An outrunner drone motor needs a ring that holds its 42 magnets and closes their magnetic circuit, 1,600 times a year. With the magnets' lower edge as zero, they are 19 mm long, 75 g in all and 99.32 mm across outside; above them an aluminium bell has a 99.36 mm spigot from 19.2 mm up to a shoulder at 21 mm, and below them a fixed rim ends at −2 mm. The ring turns at up to 4,300 rpm in damp, chemically laden air, passes on 7.6 N m, and sees a mean flux of about 0.55 T at the magnets.

The ring must conduct flux, so it is steel. S235 is cheap and magnetically soft, and I turn it from tube so that little is cut away.

The wall follows from the flux. One pole is 99.3π / 42 = 7.4 mm wide, and half its flux turns each way: 3.7 × 0.55 / 1.3 gives about 1.6 T in a 1.3 mm wall. That is near the knee for mild steel, so more thickness would mostly add mass. Outside diameter is 102 mm.

Spinning hardly loads it. Magnets and ring together cause about 8 MPa of hoop stress at 4,300 rpm.

The 99.4 mm bore leaves a thin film for adhesive on both magnets and spigot. The ring is 22 mm long, from the bell's shoulder to 1 mm below the magnets, which keeps 1 mm clear of the fixed rim. A 0.3 mm chamfer leads the spigot in. Blackening gives only light rust protection, and the ring would rust in this damp, chemically laden air, so I paint it instead. Once magnets and bell are bonded in, all its steel still bare gets two-part epoxy paint, about 0.05 mm thick and cured below 80 °C to spare the magnets; that leaves 0.95 mm of the gap to the rim.

CAD program (build123d, mm):

```python
"""Motor can, with the magnets' lower edge at z = 10."""

from functools import cache
from build123d import *

CAN_D = 102  # bare steel: about 0.05 of epoxy paint goes on after bonding
CAN_BORE = 99.4
CAN_Z = (9, 31)


def outline(points, plane=Plane.XY, radius=0, hollows=(), hollow_radius=0):
    """A closed outline with rounded corners; those listed as hollows take the cutter's radius."""
    with BuildSketch(plane) as sketch:
        with BuildLine():
            Polyline(*points, close=True)
        make_face()
        if radius:
            for corner in points:
                fillet(sketch.vertices().sort_by_distance(corner)[0], hollow_radius if corner in hollows else radius)
    return sketch.sketch


def half_section(points):
    """The section of a round piece, from (radius, z) points."""
    return outline(points, Plane.XZ)


CAN_PROFILE = [(CAN_BORE / 2, CAN_Z[0]), (CAN_D / 2, CAN_Z[0]), (CAN_D / 2, CAN_Z[1]), (CAN_BORE / 2 + 0.3, CAN_Z[1]), (CAN_BORE / 2, CAN_Z[1] - 0.3)]


@cache
def make_motor_can():
    with BuildPart() as can:
        revolve(half_section(CAN_PROFILE), Axis.Z)
    return can.part


result = make_motor_can()
```
